A drone's two legs bolt to its belly from outside, through a plastic skin only 2 mm thick, and this part takes their screws on the inside; 1,000 a year. From its centre, M4 screws come up at 13 mm fore and aft, 24 and 40 mm to each side, and reach 4.5 mm above the skin. A hard landing tries to bend each leg outward and up with 19 N m about the inner screws. The floor is flat, but the batteries slide past 9 mm above it, and their rails leave 27 mm free behind the centre and 23 mm ahead.

Both legs push outward at once, so their moments can cancel in one piece that spans the belly. Two separate backing plates would leave the 2 mm skin to carry them.

I use a flat bar of 6061-T6, 92 x 36 x 6 mm, laser-cut, with the eight M4 holes drilled and tapped in a jig so that no nuts are needed inside. At 6 mm it takes the full 4.5 mm of screw and stays 3 mm under the batteries.

A 14 x 72 mm window saves about 16 g. It leaves two strips, and at the inner screw holes 14 mm of metal remains across both. If the bar carried the whole 19 N m there, the stress would be 19,000 / (14 × 36 / 6) = 226 MPa, just below the yield of about 240 MPa. The outer holes lie beyond the window, where the bar is solid.

The model, in CadQuery:

```python
"""Leg bar."""

import cadquery as cq

LEG_SCREWS = [(x, y) for x in (13, -13) for y in (24, 40)]
LEG_BAR = (36, 92, 6)
SIDES = (1, -1)

window = (
    cq.Workplane("XY")
    .rect(14, LEG_BAR[1] - 20)
    .extrude(LEG_BAR[2])
    .edges("|Z")
    .fillet(5)
)

bar = (
    cq.Workplane("XY")
    .rect(*LEG_BAR[:2])
    .extrude(LEG_BAR[2])
    .edges("|Z")
    .fillet(4)
    .cut(window)
    .faces(">Z")
    .workplane(origin=(0, 0, LEG_BAR[2]))
    .pushPoints([(x, side * y) for side in SIDES for x, y in LEG_SCREWS])
    .hole(4)
)

result = bar
```
